- Top plate of a mobile robot that lifts 500 kg; at most 25 kg.
- Datum: plate centre, x lengthways; underside on the frame. Top at most 10 mm higher, nothing proud.
- Frame: M8 threads at (±465, ±320) and (±455, ±186.25). Two lengthwise walls bear the plate at y ±205 to ±211.
- Two lifts stand on top at y ±186.25. M10 bolts at x -560, 222 and 560 reach frame lugs directly below. At x ±503 each has an upright rod with a 36 mm washer, which moves through the plate. Each lift brings 2.9 kN, nearly all through two stands, 112 mm long, at x -410 and 300.
- Edge trim, M5 screws from below: corners follow 1,300 x 870 mm with 60 mm radii; between them, trims sit 25 mm further in, within x ±397 and y ±225. Screws at (0 and ±300, ±401), (±616, ±130), and in each corner at (±470, ±426), (±626, ±411) and (±641, ±285).
- Lidded hand openings, 127 x 74 mm: (0 and ±555, ±330), (0 and ±530, 0).
- Connector compartments, 140 x 90 mm: (137, ±186.25).
- Other equipment: M12 at (±465, ±298), (±150, 0).
- 500 a year.

The lift bolts pass through to lugs right beneath them, so the plate is only squeezed there. The load comes down between the bolts, 22 mm beside the frame's walls. With the load in the middle, the stand at x 300 takes 58% of it, 1.7 kN. That bends the plate with 37 N m, or 31 MPa in a strip as long as the stand; 6061-T6 yields near 240 MPa. It needs thickness for threads and screw heads more than for strength. At 7.94 mm, an M8 countersunk head sinks 5 mm and stays flush, M5 gets ten turns and M12 four and a half. That is enough to hold equipment whose weight presses down.

In 6061 aluminium the plate weighs about 20 kg. Steel of that thickness would be near 59 kg, far over the limit.

It is one flat blank: the laser cuts the outline, nine hand openings and two compartments, then the holes are tapped and countersunk. The edge steps in by 25 mm between the corners, with 45° shoulders against which mitred trims can end. The guide holes are 50 mm, 7 mm clear all round the washers, so the lifts are placed by their bolts alone. Twenty-two M5 threads along the edge hold the trim from below.

The part in CadQuery (millimetres):

```python
"""Deck."""

from math import cos, radians, sin
import cadquery as cq

T8 = 7.94
CLEAR = {3: 3.4, 4: 4.5, 5: 5.5, 6: 6.8, 8: 9, 10: 11, 12: 13}
SINK = 2.24  # head of an ISO 10642 screw, in diameters


def grid(xs, ys):
    return [(x, y) for x in xs for y in ys]


def both(v, about=0):
    return (about - v, about + v)


def polar(r, angle, about=(0, 0)):
    return (about[0] + r * cos(radians(angle)), about[1] + r * sin(radians(angle)))


LENGTH = 1350
WIDTH = 920
RIM_W = 25
RIM_LIP = 18
BODY_X, BODY_Y, CORNER_R = LENGTH / 2 - RIM_W, WIDTH / 2 - RIM_W, 60
CORNER = (BODY_X - CORNER_R, BODY_Y - CORNER_R)  # centre of a corner's round
STEP = 25
NOTCH_X, NOTCH_Y = 397, 225  # where the deck steps in between its corners
LID_L = 135
LID_W = 82
LID_LIP = 4
LIDS = grid((-555, 0, 555), both(330)) + grid((-530, 0, 530), [0])
CORNER_RIM_SCREWS = [(470, BODY_Y - RIM_LIP / 2), polar(CORNER_R - RIM_LIP / 2, 45, CORNER), (BODY_X - RIM_LIP / 2, 285)]
TOP_MOUNTS = grid(both(465), both(298)) + grid(both(150), [0])  # M12, for other top modules; plugged
SIDE_RIM_SCREWS, END_RIM_SCREWS = (-300, 0, 300), both(130)
POST_AT = (465, 320)
DECK_SCREW_X, LIFT_BOLT_X = both(455), (-560, 222, 560)
BEAM_Y = 186.25
GUIDE_X = 503
WELL_X = 137
WELL_L = 140
WELL_W = 90
WELL_R = 8


def mirrored(corners):
    """Corners on the +u side, followed by their images."""
    return [*corners, *[(-u, v) for u, v in reversed(corners)]]


def all_corners(spots):
    return [(a * x, b * y) for a, b in grid(both(1), both(1)) for x, y in spots]


quarter = [(BODY_X - STEP, NOTCH_Y), (BODY_X, NOTCH_Y + STEP), (BODY_X, BODY_Y), (NOTCH_X + STEP, BODY_Y), (NOTCH_X, BODY_Y - STEP)]
rim_screws = all_corners(CORNER_RIM_SCREWS) + grid(SIDE_RIM_SCREWS, both(BODY_Y - STEP - RIM_LIP / 2)) + grid(both(BODY_X - STEP - RIM_LIP / 2), END_RIM_SCREWS)

lid_openings = (
    cq.Workplane("XY")
    .pushPoints(LIDS)
    .rect(LID_L - 2 * LID_LIP, LID_W - 2 * LID_LIP)
    .extrude(T8)
    .edges("|Z")
    .fillet(5)
)
# the top compartments
wells = (
    cq.Workplane("XY")
    .pushPoints(grid([WELL_X], both(BEAM_Y)))
    .rect(WELL_L, WELL_W)
    .extrude(T8)
    .edges("|Z")
    .fillet(WELL_R)
)

deck = (
    cq.Workplane("XY")
    .polyline(mirrored([(x, -y) for x, y in reversed(quarter)] + quarter))
    .close()
    .extrude(T8)
    .edges("|Z")
    .filter(lambda e: abs(e.Center().x) > BODY_X - 1 and abs(e.Center().y) > BODY_Y - 1)
    .fillet(CORNER_R)
    .cut(lid_openings)
    .cut(wells)
)

result = (
    deck.faces(">Z")
    .workplane(origin=(0, 0, 0))
    .pushPoints(grid(both(GUIDE_X), both(BEAM_Y)))
    .hole(50)  # for the guide rods; the lifts are bedded on sealant round these and their screws
    .pushPoints(grid(LIFT_BOLT_X, both(BEAM_Y)))
    .hole(CLEAR[10])
    .pushPoints(rim_screws)
    .hole(5)
    .pushPoints(TOP_MOUNTS)
    .hole(12)
    .pushPoints(all_corners([POST_AT]) + grid(DECK_SCREW_X, both(BEAM_Y)))
    .cskHole(CLEAR[8], SINK * 8, 90)
)
```
